This is the right wall of a hood over the cross drive of a laser cutter's carriage, 40 a year. Datum: the carriage plate's centreline, rear edge and underside. A lid, screwed to the carriage and welded to the wall's top edge, lies at 435 mm height and reaches 262 mm out and 502 mm forward. The plate's rear edge has an M6 thread 100 mm out and 10 mm up. In front, another carriage plate ends 140 mm out. A fixed strip, 284 to 496 mm forward and up to 67 mm high, passes under the moving hood. A removable back needs fixing points 247 mm out, 55 and 400 mm up. A cable chain ends on the wall, 58 mm forward and 384 mm up, with M6 bolts 30 mm to each side and 34 mm above and below; it tugs with about 200 N.

One sheet folded twice gives the wall, a front return and a rear return, which stiffen it against the chain's tug. It is 1.9 mm DC01, laser-cut before folding and 435 mm high, up to the lid.

The front return ends 144 mm out, 4 mm short of the carriage plate. From 248 mm forward the lowest 75 mm are cut away, so the fixed strip passes with 8 mm to spare.

At the rear the return is only 30 mm wide, to leave the hood open for service, with two 6.4 mm holes for press-in nuts. Its lowest 40 mm run on inward as a foot, with a 6.6 mm hole for the screw into the carriage plate.

The chain's cables enter through an 82 x 42 mm window, and four 6.6 mm holes round it take the chain's bolts.

The model, in build123d:

```python
"""Right hood side. The X chain ends on it."""

from build123d import *

SHEET = 1.9
THICK = 4.76
CLEAR = {3: 3.4, 4: 4.5, 5: 5.5, 6: 6.6, 8: 9, 10: 11, 12: 13.5, 16: 17.5, 20: 22}  # clearance holes
CLINCH_NUT = (8.7, 2, 6.4, 0.9)
GANTRY_Y = 15510
X_TRAVEL = 2780
BLOCKS = {35: (55, 7.5, 70, 112.4, 80, 50, 50, 12), 25: (40, 5.5, 48, 84, 58, 35, 35, 8), 20: (30, 4.6, 44, 77.5, 50.5, 32, 36, 6)}
CROSSBEAM = (4096, 240, 215)
CROSSBEAM_Z = 1085
PAD = 5
X_PAD_Z = CROSSBEAM_Z + CROSSBEAM[2] + PAD
X_TRAY_Y = -280
X_TRAY_Z = 1283
CHAINS = {"Y": (200, 70, 225, 91, 6941, 221),
          "Z": (90, 50, 270, 56, 263, 275),
          "X": (90, 50, 208, 56, X_TRAVEL // 2 + 136, 176)}
CHAIN_WALL = 4
CHAIN_EAR = 16
CHAIN_LIFT = 3
CHAIN_PORTS = {"X": 82, "Z": 82}  # width of the opening behind a chain's end flange
CARRIAGE_X = -X_TRAVEL / 2
CARRIAGE_W = 280
CARRIAGE_BACK = -338
CARRIAGE_T = 20
TOP_PLATE_Z = X_PAD_Z + BLOCKS[25][0]
FRONT_Z = 1040
FRONT_H = 720
Z_PLATE = (220, 130, 20)
HOOD = (524, 164)
HOOD_Z = 1345
HOOD_STEP = (-90, 1420)
HOOD_SCREW_XS = (-100, 100)
HOOD_TOP = FRONT_Z + FRONT_H + Z_PLATE[2]
HOOD_RETURN = 30
HOOD_FOOT = (80, 40)
HOOD_NUTS = [(x, z) for x in (-247, 247) for z in (1400, 1745)]
X_CHAIN_BEND = (CARRIAGE_X + HOOD[0] / 2 + CHAINS["X"][4], GANTRY_Y + X_TRAY_Y, X_TRAY_Z + SHEET + CHAIN_LIFT + CHAINS["X"][1] / 2 + CHAINS["X"][2])
X_CHAIN_TOP = X_CHAIN_BEND[2] + CHAINS["X"][2]
C = Align.CENTER
LO = Align.MIN
ON = (C, C, LO)
CUT = Mode.SUBTRACT
RIGHT = (1, 0, 0)
FAR = (0, 1, 0)
NEAR = (0, -1, 0)
SIDES = (-1, 1)


def facing(point, way):
    """A place at the point whose z axis looks that way."""
    return Plane(point, z_dir=way).location


def row(count, pitch):
    """Evenly spaced values about zero."""
    return [(k - (count - 1) / 2) * pitch for k in range(count)]


def block(xs, ys, zs, mode=Mode.ADD):
    with Locations((min(xs), min(ys), min(zs))):
        Box(*(abs(b - a) for a, b in (xs, ys, zs)), align=(LO, LO, LO), mode=mode)


def boss(d, length, way, points, mode=Mode.ADD):
    with Locations(*[facing(p, way) for p in points]):
        Cylinder(d / 2, length, align=ON, mode=mode)


def drill(d, depth, way, points):
    boss(d, depth, way, points, CUT)


def folded(points, t, length, plane):
    """Bent sheet: the points follow one face, and the metal lies to their left. Thick plate takes a wider inner radius."""
    face, radius = [Vector(p) for p in points], t if t <= THICK else 1.5 * t
    ways = [(b - a).normalized() for a, b in zip(face, face[1:])]
    lefts = [Vector(-w.Y, w.X) for w in (ways[0], *ways, ways[-1])]
    back = [p + (a + b) * (t / (1 + a.dot(b))) for p, a, b in zip(face, lefts, lefts[1:])]
    with BuildSketch(plane) as section:
        Polygon(*face, *back[::-1], align=None)
        for p, q, a, b in zip(face[1:-1], back[1:-1], ways, ways[1:]):
            outer, inner = (p, q) if a.cross(b).Z > 0 else (q, p)
            fillet(section.vertices().sort_by_distance(inner)[0], radius)
            fillet(section.vertices().sort_by_distance(outer)[0], radius + t)
    extrude(section.sketch, length, dir=plane.z_dir)


def window(w, h, r, depth, plane, points=((0, 0),)):
    """Openings with round corners, cut from the plane along its normal."""
    with BuildSketch(plane) as openings:
        with Locations(*points):
            RectangleRounded(w, h, r) if 2 * r < min(w, h) else SlotOverall(max(w, h), min(w, h), rotation=90 * (h > w))
    extrude(openings.sketch, depth, dir=plane.z_dir, mode=CUT)


def chain_port(axis, depth, plane, hole=CLEAR[6]):
    """The opening and screw holes for a chain's end flange; the chain's width lies along the plane's x."""
    window(CHAIN_PORTS[axis], CHAINS[axis][1] - 2 * CHAIN_WALL, 5, depth, plane)
    drill(hole, depth, plane.z_dir, [plane.from_local_coords(p) for p in chain_flange_holes(axis)])


def hood_wall(side):
    """A side of the pale cover over the X drive; y from the top plate's rear edge, to which its foot is screwed.
    Its front is cut away for the top strip, and its rear flange holds the back's nuts."""
    half, front = side * HOOD[0] / 2, HOOD[1] - CARRIAGE_BACK
    folded([(side * (CARRIAGE_W / 2 + 4), front), (half, front), (half, -SHEET), (side * HOOD_FOOT[0], -SHEET)][::-side], SHEET, HOOD_TOP - HOOD_Z, Plane.XY)
    block((0, half), (HOOD_STEP[0] - CARRIAGE_BACK, front), (0, HOOD_STEP[1] - HOOD_Z), CUT)
    block((0, half - side * HOOD_RETURN), (-SHEET, 0), (HOOD_FOOT[1], HOOD_TOP - HOOD_Z), CUT)
    drill(CLEAR[6], SHEET, NEAR, [(x, 0, TOP_PLATE_Z + CARRIAGE_T / 2 - HOOD_Z) for x in HOOD_SCREW_XS if x * side > 0])
    drill(CLINCH_NUT[2], SHEET, NEAR, [(x, 0, z - HOOD_Z) for x, z in HOOD_NUTS if x * side > 0])


def chain_bolts(axis):
    return row(2, CHAINS[axis][0] - 30)


def chain_flange_holes(axis):
    return [(u, s * (CHAINS[axis][1] + CHAIN_EAR + 2) / 2) for u in chain_bolts(axis) for s in SIDES]


with BuildPart() as side:
    hood_wall(1)
    chain_port("X", SHEET, Plane((HOOD[0] / 2 - SHEET, X_TRAY_Y - CARRIAGE_BACK, X_CHAIN_TOP - HOOD_Z), FAR, RIGHT))

result = side.part
```
